A light tension spring keeps the robot's head upright when its motors are off. I need the post in the head that its upper hook hangs on. Zero is the rear face of a 3 mm aluminium carrier plate with a 4.5 mm hole; the post stands square to it, and the hook must stay 34 mm behind that face. The spring is 0.7 mm wire with an outside diameter of 8 mm, and its coils begin 6 mm from the post's axis. It pulls with 7 to 12 N, down and towards the post's free end: 10 degrees off square to the post with the head nodded fully back, 25 at rest and 38 fully forward. The head nods 20 degrees and rolls 15 each way, so the hook rocks on the post all day and must neither wander nor jump off. The post is out of sight and should need no care. One a robot, 40 a year.

The load is trivial: 12 N at 34 mm bends an 8 mm rod with about 8 MPa. What matters is keeping the hook in place, so the design is a plain rod with a groove.

The groove is 5 mm wide, from 30.5 to 35.5 mm behind the plate, with a 4 mm root. The hook is about 6.6 mm inside, so it drops over the root from the side, but can't pass the 8 mm shoulders.

The width is there for the hook to rock. Its legs pass the edge of the outer shoulder about 4.4 mm below its top. With the head fully forward it leans 38 degrees, which takes 4.4 x tan 38 = 3.4 mm along the post, or 4.1 mm with the wire. A 3 mm groove would be 1.1 mm too narrow, and the hook would jam across it; 5 mm leaves 0.9 mm free. The spring always pulls towards the outer shoulder, so its line of pull still meets the post's axis within 1 mm of the 34. The rod runs on to 38 mm to leave a full shoulder outside the groove.

Eight millimetres also leaves 2 mm of wall round a blind M4 thread in the foot, and one screw from the front of the plate holds the post.

It is sawn from bright 303 bar, which cuts cleanly and needs no coating for the hook to wear through.

The model, in CadQuery:

```python
"""Spring anchor. Its foot is at z = 0, on the plate's rear face; z points backward, along the post."""

import cadquery as cq

SPRING_ANCHOR = (8, 38)
GROOVE = (4, 5, 33)  # root diameter, width and middle; the hook leans up to 38 degrees in it
PITCH = {3: 0.5, 4: 0.7, 5: 0.8, 6: 1, 8: 1.25, 22: 1.5}
THREAD, THREAD_DEPTH = 4, 11

(d, length), (root, w, at) = SPRING_ANCHOR, GROOVE
ring = cq.Workplane("XY", origin=(0, 0, at - w / 2)).circle(d / 2).circle(root / 2).extrude(w)

anchor = (
    cq.Workplane("XY")
    .circle(d / 2)
    .extrude(length)
    .edges("%CIRCLE")
    .chamfer(0.5)
    .cut(ring)
    .faces("<Z")
    .workplane(origin=(0, 0, 0))
    .hole(THREAD, THREAD_DEPTH)
    .faces("<Z")
    .workplane(origin=(0, 0, 0))
    .hole(THREAD - PITCH[THREAD], THREAD_DEPTH + 3 * PITCH[THREAD])
)

result = anchor
```
